- Carries the inlet tube of a clean vacuum pump and seals it to an aluminium block.
- Block: 58 mm square face, with four M4 screws at the corners of a 46 mm square. An O-ring groove in it runs from 45.1 to 51.9 mm diameter.
- A loose mesh disc, 43 mm across, lies flush in the block's face and must be kept in.
- Tube: a 41 mm spigot enters from the outer side by 1.5 mm, behind a 44.5 mm shoulder. The joint must be vacuum tight, with no crevice open to the vacuum.
- Load: 100 N sideways, 49 mm from the sealing face.
- Inside, vacuum down to 0.01 mbar; outside, room air. The plate's vacuum side must stay uncoated.
- Yearly need: 1,000.

The joint is vacuum tight and bare metal faces the gas, so plate and tube are both stainless and welded. The plate is laser cut, 58 mm square to match the block, with its corners rounded to 3 mm.

The weld goes on the vacuum side, which leaves no crevice there. This sets the thickness: 1.5 mm for the spigot and 2.5 mm below it for the bead, 4 mm in all. The bead stays within the step, and the sealing face is milled flat after welding, then passivated.

The hole is 41.2 mm, a slip fit for the spigot. It is also smaller than the mesh disc, whose rim is held by 0.9 mm all round. From the hole to the O-ring groove there is 1.95 mm of flat land.

The sideways load makes 4.9 Nm, or about 53 N on each screw of the loaded pair, which is little for M4.

The part in build123d (millimetres):

```python
"""Inlet plate."""

from math import cos, hypot, radians, sin
from build123d import *

PLAY = 0.2
CUT = Mode.SUBTRACT
CLEAR = {4: 4.5, 5: 5.5, 6: 6.6, 8: 9, 10: 11}
INLET_SIDE = 58
INLET_HOLES = 46
INLET_PLATE_T = 4
STUB_SPIGOT = 41


def polar(r, angle, centre=(0, 0)):
    return centre[0] + r * cos(radians(angle)), centre[1] + r * sin(radians(angle))


def corners(width, height, centre=(0, 0)):
    return [(centre[0] + i * width / 2, centre[1] + j * height / 2) for i, j in ((1, 1), (-1, 1), (-1, -1), (1, -1))]


INLET_SCREWS = corners(INLET_HOLES, INLET_HOLES)


def arc(centre, r, start, end):
    """Steps (x, y, radius) of a quarter turn at most; a positive radius turns left."""
    n = -int(-abs(end - start) // 90)
    return [(*polar(r, start + (end - start) * k / n, centre), r if end > start else -r) for k in range(1, n + 1)]


def rounded(width, height, r, centre=(0, 0)):
    return [step for k, c in enumerate(corners(width - 2 * r, height - 2 * r, centre)) for step in (polar(r, 90 * k, c), *arc(c, r, 90 * k, 90 * k + 90))]


def profile(outline, plane=Plane.XY):
    with BuildSketch(plane) as sketch:
        with BuildLine():
            for a, b in zip(outline, [*outline[1:], outline[0]]):
                if len(b) == 3:
                    RadiusArc(a[:2], b[:2], -b[2])
                elif hypot(b[0] - a[0], b[1] - a[1]) > 1e-6:
                    Line(a[:2], b)
        make_face()
    return sketch.sketch


def prism(outline, z0, z1, taper=0):
    """An outline extruded from z0 to z1, narrowing by its draft."""
    with BuildPart() as part:
        extrude(profile(outline, Plane.XY.offset(z0)), z1 - z0, dir=(0, 0, 1))
        if taper:
            draft(part.faces().filter_by(Axis.Z, reverse=True), Plane.XY.offset(z0), taper if z1 > z0 else -taper)
    return part.part


def rod(d, z0, z1, places=((0, 0),), mode=Mode.ADD, on=Location()):
    with Locations(*[on * Pos(x, y, (z0 + z1) / 2) for x, y in places]):
        Cylinder(d / 2, abs(z1 - z0), mode=mode)


def hole(d, z0, z1, places=((0, 0),), on=Location()):
    rod(d, z0, z1, places, CUT, on)


PLATE_OUTLINE = rounded(INLET_SIDE, INLET_SIDE, 3)

with BuildPart() as plate:
    add(prism(PLATE_OUTLINE, 0, INLET_PLATE_T))
    hole(STUB_SPIGOT + PLAY, 0, INLET_PLATE_T)
    hole(CLEAR[4], 0, INLET_PLATE_T, INLET_SCREWS)

result = plate.part
```
